Design the shell of a 15-pin D-sub plug as two halves that close round it; 1,000 halves a year. Technicians open it to resolder wires, so it must survive repeated opening.

Origin: middle of the plug's front, on the plane where the halves meet; y runs back, z into the half.
- Connector: steel flange 30.8 x 12.5 x 0.9, its front at y 2.5. Locking posts stand forward from it at x ±12.5, hexagons 4.75 across flats. Solder cups and wires need the space behind it, back to about y 20.
- Two round leads, 4.5 mm each, leave at the rear one above the other, centred at x 0, z ±2.25. Each may be pulled with 30 N, and none of that may reach the solder.

It is handled daily in a dry cabinet.

If both halves are the same shape, one mould serves both. So each half has two screw holes on one side and two pilots for tapping screws on the other, with 4.2 mm spigots that enter the opposite half and align it. ABS is tough enough for handling and holds tapping screws; bosses tied to the wall take them.

The half is 43 mm long, 37 wide and 8 deep, with 1.6 mm walls and 1.5 degrees of draft outside. A slot 1.25 mm wide traps the connector's 0.9 mm flange. The mouth in front is 5.65 mm high against the flange's 6.25, so the flange can't come out, while the posts pass.

A rib at y 31 has a 4 mm opening for the 4.5 mm leads. It bites 0.25 mm into each side of their sheaths and takes the pull before the solder does; the grip at 30 N is to be tested. The back wall is 0.1 mm wider than the leads and only guides them.

The model, in build123d:

```python
"""Hood half."""

import math
from build123d import *

Y = Vector(0, 1, 0)
Z = Vector(0, 0, 1)
SIDES = (-1, 1)
FROM_ZERO = (Align.CENTER, Align.CENTER, Align.MIN)
DRAFT = 0.6
LEAD_D = 4.5
HOOD_L, HOOD_H, HOOD_WALL, HOOD_DRAFT = 43, 8, 1.6, 1.5
HOOD_FRONT, HOOD_BACK, HOOD_KINK = 18.5, 13, 17
DSUB_FLANGE = (30.8, 12.5, 0.9)
DSUB_Y = 2.5
MOUTH, FRAME_L = (15.1, 5.65), 5
SEAM, SEAM_END, SIDE_GROOVE = 0.4, 35, 0.8
HOOD_SCREWS = [(-9, 37), (-11.3, 23.7)]
TAPPING_D = 2.9
TAPPING_HEAD = 5.5
BOSS_D, SPIGOT_D, SPIGOT_L = 6.2, 4.2, 1
GRIP_Y, GRIP_T, GRIP_BITE = 31, 1.3, 0.25


def cored(points, way, d, depth):
    """Moulded holes, which narrow by the draft."""
    with Locations(*[Plane(p, z_dir=way) for p in points]):
        Cone(d / 2, d / 2 - depth * math.tan(math.radians(DRAFT)), depth, align=FROM_ZERO, mode=Mode.SUBTRACT)


def both_sides(half):
    """A whole outline from its half at positive u."""
    return [*half, *[(-u, *rest) for u, *rest in reversed(half) if u]]


def at_points(shape, points):
    return [v for v in shape.vertices() if any(math.dist((abs(v.X), v.Y), p) < 1e-4 for p in points)]


def hood_outline(inset, z):
    """The hood's plan at height z, so far inside its rim."""
    d = inset + z * math.tan(math.radians(HOOD_DRAFT))
    front = d + (FRAME_L - HOOD_WALL if inset else 0)
    half = [(HOOD_FRONT - d, front), (HOOD_FRONT - d, HOOD_KINK), (HOOD_BACK - d, HOOD_L - d)]
    with BuildSketch(Plane.XY.offset(z)) as outline:
        Polygon(*both_sides(half), align=None)
        fillet(at_points(outline, half[1:2]), 12)
        fillet(at_points(outline, half[2:]), 0.8 if inset else 2.4)
        fillet(at_points(outline, half[:1]), 0.8 if inset else 1.2)
    return outline.sketch


def hood_body():
    with BuildPart() as body:
        loft([hood_outline(0, 0), hood_outline(0, HOOD_H)], ruled=True)
        fillet(body.edges().group_by(Axis.Z)[-1], 0.8)
    return body.part


def hood_sinks():
    """The countersinks, which are formed from outside."""
    cone = (TAPPING_HEAD - TAPPING_D) / 2
    with BuildPart() as sinks:
        with Locations(*[Plane((x, y, HOOD_H), z_dir=-Z) for x, y in HOOD_SCREWS]):
            Cone(TAPPING_HEAD / 2, TAPPING_D / 2, cone, align=FROM_ZERO)
    return sinks.part


roof = HOOD_H - HOOD_WALL
slope = math.tan(math.radians(HOOD_DRAFT))
through, pilots = HOOD_SCREWS, [(-x, y) for x, y in HOOD_SCREWS]
with BuildPart() as room:
    loft([hood_outline(HOOD_WALL, 0), hood_outline(HOOD_WALL, roof)], ruled=True)
    # Screw bosses, each tied to the wall, and the rib that grips the leads
    with BuildSketch(Plane.XY.offset(roof)):
        for x, y in through + pilots:
            with Locations((x + math.copysign(2, x), y)):
                SlotCenterToCenter(4, BOSS_D)
    extrude(amount=-roof, taper=1, mode=Mode.SUBTRACT)
    with BuildSketch(Plane.XY.offset(roof)):
        with Locations((0, GRIP_Y)):
            Rectangle(2 * HOOD_FRONT, GRIP_T)
    extrude(amount=-roof, taper=1, mode=Mode.SUBTRACT)
with BuildPart() as hood:
    add(hood_body())
    add(room.part, mode=Mode.SUBTRACT)

    # Along each side, a rebate at the seam and an upright groove behind the front
    with BuildSketch():
        with Locations((0, DSUB_Y)):
            Rectangle(2 * HOOD_L, SEAM_END - DSUB_Y, align=(Align.CENTER, Align.MIN))
        add(offset(hood_outline(0, 0), -SEAM, mode=Mode.PRIVATE), mode=Mode.SUBTRACT)
    extrude(amount=SEAM, mode=Mode.SUBTRACT)
    with BuildSketch():
        with Locations(*[(s * (HOOD_FRONT + SIDE_GROOVE), DSUB_Y + DSUB_FLANGE[2] / 2) for s in SIDES]):
            Rectangle(4 * SIDE_GROOVE, HOOD_WALL)
    extrude(amount=MOUTH[1], taper=HOOD_DRAFT, mode=Mode.SUBTRACT)

    # Mouth, and the slot that traps the D-sub's flange
    with BuildSketch(Plane.XZ):
        Polygon(*both_sides([(MOUTH[0] + MOUTH[1] * slope, 0), MOUTH]), align=None)
    extrude(amount=FRAME_L + 1, dir=Y, mode=Mode.SUBTRACT)
    with BuildSketch():
        with Locations((0, DSUB_Y + DSUB_FLANGE[2] / 2)):
            Rectangle(DSUB_FLANGE[0] + 0.35, DSUB_FLANGE[2] + 0.35)
    extrude(amount=DSUB_FLANGE[1] / 2 + 0.05, taper=1, mode=Mode.SUBTRACT)

    # Way for the two leads, one above the other: the rib bites into their sheaths, the back wall lets them pass
    for y, width in ((GRIP_Y - GRIP_T, LEAD_D - 2 * GRIP_BITE), (GRIP_Y + GRIP_T, LEAD_D + 0.1)):
        with BuildSketch(Plane.XZ.offset(-y)):
            SlotCenterToCenter(LEAD_D, width, rotation=90)
        extrude(amount=HOOD_L, dir=Y, mode=Mode.SUBTRACT)

    # Screws: two pass through this half, two bite into it; spigots locate the halves
    with Locations(*[Plane((x, y, 0), z_dir=-Z) for x, y in pilots]):
        Cone(SPIGOT_D / 2, SPIGOT_D / 2 - 0.2, SPIGOT_L, align=FROM_ZERO)
    cored([(x, y, -SPIGOT_L) for x, y in pilots], Z, 0.8 * TAPPING_D + 0.1, roof + SPIGOT_L)
    cored([(x, y, 0) for x, y in through], Z, SPIGOT_D + 0.1, SPIGOT_L + 0.2)
    cored([(x, y, 0) for x, y in through], Z, TAPPING_D + 0.35, HOOD_H)
    add(hood_sinks(), mode=Mode.SUBTRACT)

result = hood.part
```
